This half of a small housing holds the thumb button on a toy scooter's 22.2 mm handlebar, facing the rider, and closes on a front half. Along the bar there is room from 11 to 49 mm right of the middle, between stem and grip. The bought button has an M12 thread, an 18 mm bezel, a 14 mm nut and 23 mm of depth with its tags, and is pressed with about 3 N; its 3.6 mm cord leaves downward through a rubber sleeve made for a 6 mm hole. The scooter stands outdoors in sunlight, and 60,000 are built yearly.

Sunlight decides the material: ASA keeps its colour and toughness outdoors. The half is injection moulded with 2 mm walls and pulled straight off the joint.

It is 32 mm wide, which fits between stem and grip, round over the bar and square below it. The button sits in a 12.2 mm hole 29 mm under the bar's axis, where its bezel clears the bar and a thumb reaches it from the grip.

Two bosses with pilots for 2.9 mm screws stand 17.5 mm below the axis, between bar and button, so the screws pull close to the bar. The half stops 0.2 mm short of the joint's plane. The screws therefore close on the bar before the two halves can meet, and clamp it. Half of the 6 mm cord hole is formed in the bottom edge. Three low ribs run over the top.

CAD program (FreeCAD, mm):

```python
"""Button housing.

The origin is on the bar's axis, 30 mm right of the bar's middle; x runs right along the bar, y up along the stem, z toward the rider.
"""

import math
import FreeCAD as App
import Part
from FreeCAD import Vector

DRAFT = 1
SMALL_PILOT = 2.3
BAR_D = 22.2
POD_W = 32
POD_R = 14
POD_DROP = 44
POD_WALL = 2
POD_SLIT = 0.4
BUTTON_DROP = 29
POD_SCREWS = [(-8, -17.5), (8, -17.5)]


def lean(height, draft=DRAFT):
    return abs(height) * math.tan(math.radians(draft))


def post(r, z0, z1, draft=0.7):
    """A round post, radius r at z0, that narrows toward z1."""
    return Part.makeCone(
        r, r - lean(z1 - z0, draft), abs(z1 - z0), Vector(0, 0, z0), Vector(0, 0, z1 - z0)
    )


def pilot(d, z0, z1):
    """A cored hole, d across at mid depth, open at z0."""
    return post((d + lean(z1 - z0, 0.6)) / 2, z0, z1, 0.6)


def block(x0, x1, y0, y1, z0, z1, draft=DRAFT):
    """A block of that outline at z0 that narrows toward z1."""
    ends = []
    for z, d in ((z0, 0), (z1, lean(z1 - z0, draft))):
        corners = [
            Vector(x0 + d, y0 + d, z),
            Vector(x1 - d, y0 + d, z),
            Vector(x1 - d, y1 - d, z),
            Vector(x0 + d, y1 - d, z),
        ]
        ends.append(Part.makePolygon(corners + corners[:1]))
    return Part.makeLoft(ends, True, True)


def rounded_rect(w, h, r, centre):
    """A rectangular wire with corners of radius r, parallel to the XY plane."""
    x, y = w / 2, h / 2
    k = r * (1 - math.sqrt(0.5))
    curves = [
        Part.LineSegment(Vector(-x + r, -y, 0), Vector(x - r, -y, 0)),
        Part.Arc(Vector(x - r, -y, 0), Vector(x - k, -y + k, 0), Vector(x, -y + r, 0)),
        Part.LineSegment(Vector(x, -y + r, 0), Vector(x, y - r, 0)),
        Part.Arc(Vector(x, y - r, 0), Vector(x - k, y - k, 0), Vector(x - r, y, 0)),
        Part.LineSegment(Vector(x - r, y, 0), Vector(-x + r, y, 0)),
        Part.Arc(Vector(-x + r, y, 0), Vector(-x + k, y - k, 0), Vector(-x, y - r, 0)),
        Part.LineSegment(Vector(-x, y - r, 0), Vector(-x, -y + r, 0)),
        Part.Arc(Vector(-x, -y + r, 0), Vector(-x + k, -y + k, 0), Vector(-x + r, -y, 0)),
    ]
    wire = Part.Wire([c.toShape() for c in curves])
    wire.translate(centre)
    return wire


def pod_shape(inset):
    """Half of the button housing's outside: round over the bar, square below."""
    r = POD_R - inset
    outlines = []
    for z in (0, r):
        d = inset + lean(z)
        outlines.append(
            rounded_rect(
                POD_W - 2 * d,
                POD_DROP + 2 * POD_R - 2 * d,
                5 - d,
                Vector(0, -POD_DROP / 2 + POD_R, z),
            )
        )
    body = Part.makeLoft(outlines, True, True)

    a = Vector(-POD_W, -POD_DROP - 1, -r)
    b = Vector(-POD_W, 0, -r)
    c = Vector(-POD_W, 0, r)
    d = Vector(-POD_W, -POD_DROP - 1, r)
    profile = Part.Wire(
        [
            Part.LineSegment(a, b).toShape(),
            Part.Arc(b, Vector(-POD_W, r, 0), c).toShape(),
            Part.LineSegment(c, d).toShape(),
            Part.LineSegment(d, a).toShape(),
        ]
    )
    return body.common(Part.Face(profile).extrude(Vector(2 * POD_W, 0, 0)))


def on_top_rim(edge):
    """The rim of the top, without the seam where the round meets the flat."""
    c = edge.CenterOfMass
    return c.z > 0.6 * POD_R and (abs(c.x) > 1 or c.y < -1)


half = pod_shape(0)
half = half.makeFillet(2, [e for e in half.Edges if on_top_rim(e)])

for x in (-8, 0, 8):  # ribs over the top
    rib_r = POD_R - 1.2
    section = Part.Face(Part.Wire(Part.makeCircle(2, Vector(x, rib_r, 0))))
    bend = section.revolve(Vector(0, 0, 0), Vector(1, 0, 0), 90)
    straight = Part.makeCylinder(2, 12, Vector(x, 0, rib_r), Vector(0, -1, 0))
    half = half.fuse(bend.fuse(straight))

half = half.cut(pod_shape(POD_WALL))

for x, y in POD_SCREWS:
    x0, x1 = sorted((x, math.copysign(POD_W / 2 - 1, x)))
    half = half.fuse(post(3.1, POD_R - 1.5, 0).translated(Vector(x, y, 0)))
    half = half.fuse(block(x0, x1, y - 0.8, y + 0.8, POD_R - 1.5, 0))

bar = Part.makeCylinder(BAR_D / 2, 2 * POD_W, Vector(-POD_W, 0, 0), Vector(1, 0, 0))
cable = Part.makeCylinder(3, 8, Vector(0, -(POD_DROP - 4), 0), Vector(0, -1, 0))
slit = Part.makeBox(
    2 * POD_W, 4 * POD_DROP, POD_SLIT, Vector(-POD_W, -2 * POD_DROP, -POD_SLIT / 2)
)
half = half.cut(bar).cut(cable).cut(slit)

for x, y in POD_SCREWS:
    half = half.cut(pilot(SMALL_PILOT, 0, POD_R - POD_WALL).translated(Vector(x, y, 0)))

# for an M12 push button
button = Part.makeCylinder(12.2 / 2, 2 * POD_R, Vector(0, -BUTTON_DROP, 0))

result = half.cut(button).removeSplitter()
Part.show(result)
```
